The navigation camera of a care robot looks out through a dark cover that is clear to infrared. Light from its emitter bounces between camera and cover and blinds the receivers. Stop that; 500 a year.

The camera's front face is 66 mm wide and 20 high. From its middle, plus toward the robot's right, its eyes sit at -24 (9 mm across), -6 (7), 9 (7) and 24 (9), all on the centreline, and stand 1 mm out of the face. The cover's inside slopes: it is about 12.3 mm ahead of the face at the bottom edge and 3.4 mm at the top. The camera goes in first and the cover closes afterwards, so the part has to stay on the camera and must not press on the cover. There is no load beyond its own weight, and it stays dry.

Each eye needs its own tunnel, right up to the sloping cover. The shape is small, thin and wedge-like, and at 500 a year it doesn't earn a mould, so I print it in black PA12, which also swallows stray light.

The hood has the camera's outline, 66 x 20 mm, and is bonded to its face. It is cut off along the cover's inside with a gap of 0.8 mm: close enough to block most stray light, and wide enough that nothing touches. That makes it about 11.4 mm deep at the bottom and 2.5 at the top.

Walls 3.2 mm thick stand midway between the rims of neighbouring eyes, and others, 1 mm thick, close the outside. A 1 mm floor gives the glue its surface. Its holes are 0.6 mm larger than the eyes, so they drop over the lenses and place the hood by themselves.

With a gap of only 0.25 mm, some hoods would press on the cover. Printing can add 0.3 mm and the cover's own moulding 0.2, and a hood that sits 0.3 too high in the play of its holes comes 0.13 nearer to the slope: about 0.6 in all, which the gap of 0.8 takes up. The wider gap is why the walls between the eyes are 3.2 mm thick: at four times the gap, they let light slip over them no more easily than 1 mm walls would at 0.25.

Those walls let an eye see about 40 degrees to each side and downward, and less toward the lower corners. Compare that with the view in the camera's data sheet before printing: if the camera sees wider, the walls stand in its picture, and the software must mask the edges that they hide. A wall between two eyes can't be cut back, as that would let the emitter's light across again. Light that comes back off the cover's outer face can still cross over a wall, inside the 2.5 mm of plastic, so try one camera behind its cover to see whether the receivers bear it.

CAD program (build123d, mm):

```python
"""Camera hood. On the navigation camera's face, and up to a small gap from the cover: a wall between each two of its eyes.

The origin is the middle of the camera's back, 16 mm behind its face; X points to the robot's right, Y down and Z forward.
"""

import math
from functools import cache
from build123d import *

def sin(degrees):
    return math.sin(math.radians(degrees))


def cos(degrees):
    return math.cos(math.radians(degrees))


WALL = 2.5
MASK_GAP = 0.8  # printing, moulding and the play of the holes can take up 0.6 of it
SEPTUM, EYE_WALL = 1, 3.2  # walls round the outside, and between the eyes: four times the gap, to shade across it
LEAN, FOOT_Z = 10, 185
COLUMN = Plane((0, 0, FOOT_Z), x_dir=(0, sin(LEAN), cos(LEAN)), z_dir=(0, cos(LEAN), -sin(LEAN)))  # X up the column, Y right, Z forward
SPINE_BARS = (310, 385)
TORSO_PULL, TORSO_Z, TRAY_Z = 52, 546, 766
TORSO = Plane((0, 96, TORSO_Z), x_dir=(0, -sin(TORSO_PULL), cos(TORSO_PULL)), z_dir=(0, cos(TORSO_PULL), sin(TORSO_PULL)))  # X from the chest's lower edge to the tray's tip, Y right
BAR = 12.7
SOUND_LEAN = 15
SOUND = Plane((0, 21, 632), x_dir=(1, 0, 0), z_dir=(0, -cos(SOUND_LEAN), -sin(SOUND_LEAN)))  # the loudspeakers' plane; Z backward, Y up
BOX_DEEP = 29
BOX_BAR_Y = 22
BARS = [*[Plane(COLUMN.from_local_coords((u, 0, 0)), x_dir=(1, 0, 0), z_dir=COLUMN.z_dir) for u in SPINE_BARS],  # the cross bars of the robot's frame; the camera's back lies on the front of BARS[3]
        Plane(SOUND.from_local_coords((0, BOX_BAR_Y, -BOX_DEEP - BAR / 2)), x_dir=(1, 0, 0), z_dir=SOUND.y_dir),
        Plane((0, 38, 691), x_dir=(1, 0, 0), z_dir=(0, 1, 0)),
        Plane((0, -72, TRAY_Z - WALL - BAR / 2), x_dir=(1, 0, 0), z_dir=(0, 1, 0)),
        Plane((0, -136, 750), x_dir=(1, 0, 0), z_dir=TORSO.z_dir)]
NAV_CAMERA, NAV_EYES = (66, 20, 16), [(-24, 9), (-6, 7), (9, 7), (24, 9)]  # x, diameter
NAV_PLANE = BARS[3].offset(BAR / 2)
NECK = Plane((0, 0, 0), x_dir=(0, 0, 1), z_dir=(0, 1, 0))  # X up, Y right, Z forward
NECK_ROWS = [  # the cover's shape: height, half width, seam; front: depth, corner, crown; back: depth, corner, crown
    (664, 36, 66, 77, 4, 1, 50, 9, 2), (668, 46, 64, 79, 4, 1, 48, 9, 2), (679, 52, 60, 76, 5, 1, 42, 9, 2), (700, 52, 50, 67, 5, 1, 24, 9, 2), (722, 52, 36, 56, 5, 1, 0, 9, 2), (742, 52, 20, 44, 5, 1, -17, 9, 2), (760, 52, 11, 33, 5, 1, -17, 9, 2),
    (780, 52, 9, 27, 5, 1, -14, 9, 2), (812, 52, 11, 30, 5, 1, -10, 9, 2), (835, 52, 13, 35, 5, 1, -7, 9, 2), (850, 52, 14, 38, 5, 1, -5, 9, 2), (867, 52, 14, 33, 5, 1, -3, 8, 2), (879, 51, 13, 23, 5, 1, 1, 6, 1), (883, 49, 12, 16, 3, 0.5, 8, 3, 0.5)]


def peg(spot, d, z0, z1, draft=0.0):
    """A round of diameter d at z0 that widens toward z1 by its draft."""
    plane, long = Plane((*spot[:2], z0), z_dir=(0, 0, z1 - z0)), abs(z1 - z0)
    return Solid.make_cone(d / 2, d / 2 + long * sin(draft), long, plane) if draft else Solid.make_cylinder(d / 2, long, plane)


def block(x0, x1, y0, y1, z0, z1):
    return Solid.make_box(abs(x1 - x0), abs(y1 - y0), abs(z1 - z0), Plane((min(x0, x1), min(y0, y1), min(z0, z1))))


def even(rows, count):
    """Rows at even steps, on curves that pass through the given ones and never overshoot them."""
    steps = [math.hypot(b[0] - a[0], max(abs(v - u) for u, v in zip(a[1:], b[1:]))) for a, b in zip(rows, rows[1:])]
    rates = [[(v - u) / (b[0] - a[0]) for u, v in zip(a, b)] for a, b in zip(rows, rows[1:])]
    slopes = [rates[0], *([2 * p * q / (p + q) if p * q > 0 else 0 for p, q in zip(a, b)] for a, b in zip(rates, rates[1:])), rates[-1]]
    out = []
    for i in range(count):
        s, k = i * sum(steps) / (count - 1), 0
        while k < len(steps) - 1 and s > steps[k]:
            s, k = s - steps[k], k + 1
        t, h = s / steps[k], rows[k + 1][0] - rows[k][0]
        out.append([(1 + 2 * t) * (1 - t) ** 2 * a + t * (1 - t) ** 2 * h * p + t * t * (3 - 2 * t) * b + t * t * (t - 1) * h * q for a, b, p, q in zip(rows[k], rows[k + 1], slopes[k], slopes[k + 1])])
    return out


def bow(x, half, rim, top, corner, crown):
    """Half a section: from the rim up a drafted wall, round a corner and over a crown."""
    way, flat = math.copysign(1, top - rim), half - corner
    shoulder = top - way * crown
    knee = shoulder - way * 1.5 * crown * corner / flat
    lean = min(0.04 * abs(top - rim), 0.2 * corner)
    side = [[(x, s * half, rim), (x, s * (half - lean), rim + 0.85 * (knee - rim)), (x, s * (flat + 0.75 * corner), knee), (x, s * flat, shoulder)] for s in (1, -1)]
    return Wire([Edge.make_bezier(*side[0]), Edge.make_bezier(side[0][3], (x, 0, top + way * crown), side[1][3]), Edge.make_bezier(*side[1][::-1]), Edge.make_line(side[1][0], side[0][0])])


def stations(rows, side, inset, count=44):
    """The sections of a ribbon's front (side 1) or back (side -1), set in by a wall. A room or a cutter reaches past the seam."""
    rows = even([(rows[0][0] + inset, *rows[0][1:]), *rows[1:-1], (rows[-1][0] - inset, *rows[-1][1:])], count)
    rows = [(*row[:3], *(row[3:6] if side > 0 else row[6:])) for row in rows]
    out = []
    for k, (x, half, rim, top, corner, crown) in enumerate(rows):
        a, b = rows[max(k - 1, 0)], rows[min(k + 1, count - 1)]
        steep = lambda i: min(math.hypot(1, (b[i] - a[i]) / (b[0] - a[0])), 1.6)
        out.append((x, half - inset * steep(1), rim + side * (0.1 - 1.8 * abs(inset)), top - side * inset * steep(3), corner - 0.5 * inset, crown))
    return out


def ribbon(rows, side, inset=0.0):
    return Solid.make_loft([bow(*row) for row in stations(rows, side, inset)])


@cache
def neck(side, inset=0.0):
    return ribbon(NECK_ROWS, side, inset)


wide, high, deep = NAV_CAMERA
walls = [SEPTUM - (wide + EYE_WALL) / 2, *((a + d / 2 + b - e / 2) / 2 for (a, d), (b, e) in zip(NAV_EYES, NAV_EYES[1:])), (wide + EYE_WALL) / 2 - SEPTUM]  # the outer two reach past the outline, which leaves them SEPTUM thick
with BuildPart() as hood:
    add(block(-wide / 2, wide / 2, -high / 2, high / 2, deep, deep + 20))
    add(NAV_PLANE.to_local_coords(NECK.location * neck(1, WALL + MASK_GAP)), mode=Mode.INTERSECT)
    add([block(a + EYE_WALL / 2, b - EYE_WALL / 2, SEPTUM - high / 2, high / 2 - SEPTUM, deep + 1, deep + 20) for a, b in zip(walls, walls[1:])], mode=Mode.SUBTRACT)
    add([peg((x, 0), d + 0.6, deep, deep + 1) for x, d in NAV_EYES], mode=Mode.SUBTRACT)

result = hood.part
```
